- Stiffens a 5 mm steel shelf that reaches out from a carriage's deck and pulls an energy chain.
- Datum: the deck's left front corner; x to the right, y backward.
- The shelf lies on the deck and projects to y = -297, where its edge is bent up: inner face at y = -292, inside radius 5 mm. Along the left side it is a strip from x = -15 to 115, back to y = 295.
- The deck has M8 threads at (33, 96) and (33, 270). A thin wall's foot lies on top of this part, over the same threads.
- A bracket stands from x = 120.
- Load: at most about 350 N down at the front, the weight of the whole chain with its leads (estimate). It acts at the chain's middle, x = 503, y = -290. Ahead of y = 35 the shelf reaches right to x = 605; its front bend ends at x = 393.
- 40 a year.

The shelf hangs out nearly 300 mm. If its left strip alone took 350 N, the 5 mm sheet would see about 185 MPa at the deck's edge, and it would be springy. A flat bar welded on top adds depth where that strip bends most, at the deck's edge. The chain itself hangs nearly 390 mm to the right of the bar, so the bar takes only the share that the shelf carries across to it. Under the chain the sheet is bare: the 212 mm between the front bend's end and the right edge, taken alone, would see 350 x 290 / 883 = 115 MPa, about half of mild steel's yield of 235 MPa.

The arm is S235 flat, 120 x 6 mm, sawn to 582 mm and drilled twice. Taken alone it would carry 350 x 287 / 720 = 140 MPa; welded to the shelf, the two work as a deeper section and the stress is lower.

It starts at y = -287, just behind the front bend's radius, so it lies flat. It runs back to the strip's end, past both deck threads. The 9 mm holes there let the M8 screws clamp wall, arm and shelf together. Its outer edge stays 10 mm inside the shelf's, which leaves a ledge for the weld. The inner edge clears the bracket by 5 mm.

The part in CadQuery (millimetres):

```python
"""Shelf arm. Stiffens the shelf where it reaches out from the deck.

The brief's datum, the deck's left front corner, lies at x = -755, y = -500 here; z = 0 is the deck's top.
"""

import cadquery as cq

CLEAR = {4: 4.5, 5: 5.5, 6: 6.6, 8: 9, 10: 11, 12: 13.5, 16: 17.5, 20: 22}
SHELF_T = 5
SHELF_BEND = 5
SHELF_Y0 = -797
SHELF_Y1 = -205
ARM_X0, ARM_W, ARM_T, ARM_Y0 = -760, 120, 6, SHELF_Y0 + SHELF_T + SHELF_BEND
ARM_SCREWS = [(-722, y) for y in (-404, -230)]

arm = (
    cq.Workplane("XY", origin=(ARM_X0, ARM_Y0, SHELF_T))
    .box(ARM_W, SHELF_Y1 - ARM_Y0, ARM_T, centered=False)
    .faces(">Z")
    .workplane(origin=(0, 0, 0))
    .pushPoints(ARM_SCREWS)
    .hole(CLEAR[8])
)

result = arm
```
